- Fixed middle strip across the top of an alternator's terminal box. The lids on both sides must come off without disturbing the cables.
- Datum: one inner end of the box, on its centre line. The space is 496 long.
- Eight power cables leave upward through a split gland frame, 316 × 92, centred at x 178, y −10. It needs an opening of 264 × 72 and four M6 screws at 292 × 50.
- Each lid's edge lies at y ±60 and is held by M6 bolts at x 58 and 438, y ±72.
- Two uprights in the box support it from below.
- Cable weight about 150 N, with vibration; 361 A in each cable.
- 200 a year.

The bridge has to hold the gland frame and offer both lids a landing. I fold it from 2 mm DC01 as a shallow channel, 496 long and 180 wide, with rims 20 deep turned down. The rims keep a flat strip from drumming under the cables. It is welded into the box and powder coated with it.

Its edges lie at y ±90, so each lid laps it by 30. The frame reaches from y −56 to 36, which leaves 4 to the nearer lid. Four holes of 8.7 take self-clinching M6 nuts, because nobody can hold a nut under a closed lid.

All eight cables share one opening of 264 × 72. Separate holes would put a closed ring of steel round each phase, and the current would heat it.

The model, in CadQuery:

```python
"""Box bridge. Carries the main cables' transit, so that the lids come off without disturbing it.

The box's inner end, from which the brief measures, lies at x = 402 here; z = 0 is the bridge's upper face.
"""

import cadquery as cq

CLEAR = {4: 4.5, 5: 5.5, 6: 6.6, 8: 9, 10: 11, 12: 13.5, 16: 17.5}
CLINCH = {4: (5.4, 7.9, 2), 6: (8.7, 11, 4)}  # self-clinching nuts: hole, body, height
CLINCH_HOLE = CLINCH[6][0]
TRANSIT_OPENING = (264, 72, 8)
TRANSIT_PITCH = (70, 39)
TRANSIT_SCREWS = (292, 50)
BOX_X = (400, 900)
BOX_T = 2
LID_BOLT_X = (460, 840)
BRIDGE_W = 180
BRIDGE_RIM = 20
BRIDGE_BOLT_Y = 72
STUD_X = [475 + TRANSIT_PITCH[0] * k for k in range(4)]  # N, W, V, U
BOX_TRANSIT_AT = (sum(STUD_X) / len(STUD_X), -10)
BOTH = (-1, 1)


def bar(width, height, top, radius):
    """A bar along the bridge, with its two upper long edges rounded."""
    return (
        cq.Workplane("XY", origin=(BOX_X[0] + BOX_T, 0, top - height))
        .box(BOX_X[1] - BOX_X[0] - 2 * BOX_T, width, height, centered=(False, True, False))
        .edges("|X and >Z")
        .fillet(radius)
    )


def transit_cutout(centre, depth):
    """The transit's opening and its four screw holes, from z = 0 down."""
    width, height, radius = TRANSIT_OPENING
    plane = cq.Workplane("XY", origin=(*centre, 0))
    opening = plane.rect(width, height).extrude(-depth).edges("|Z").fillet(radius)
    screws = plane.rarray(*TRANSIT_SCREWS, 2, 2).circle(CLEAR[6] / 2).extrude(-depth)
    return opening.add(screws).combine()


BRIDGE_BOLTS = [(x, s * BRIDGE_BOLT_Y) for x in LID_BOLT_X for s in BOTH]

# folded channel, open below
bridge = bar(BRIDGE_W, BRIDGE_RIM, 0, 2 * BOX_T).cut(
    bar(BRIDGE_W - 2 * BOX_T, BRIDGE_RIM - BOX_T, -BOX_T, BOX_T)
)
bridge = bridge.cut(transit_cutout(BOX_TRANSIT_AT, BOX_T))
bridge = bridge.cut(cq.Workplane("XY").pushPoints(BRIDGE_BOLTS).circle(CLINCH_HOLE / 2).extrude(-BOX_T))

result = bridge
```
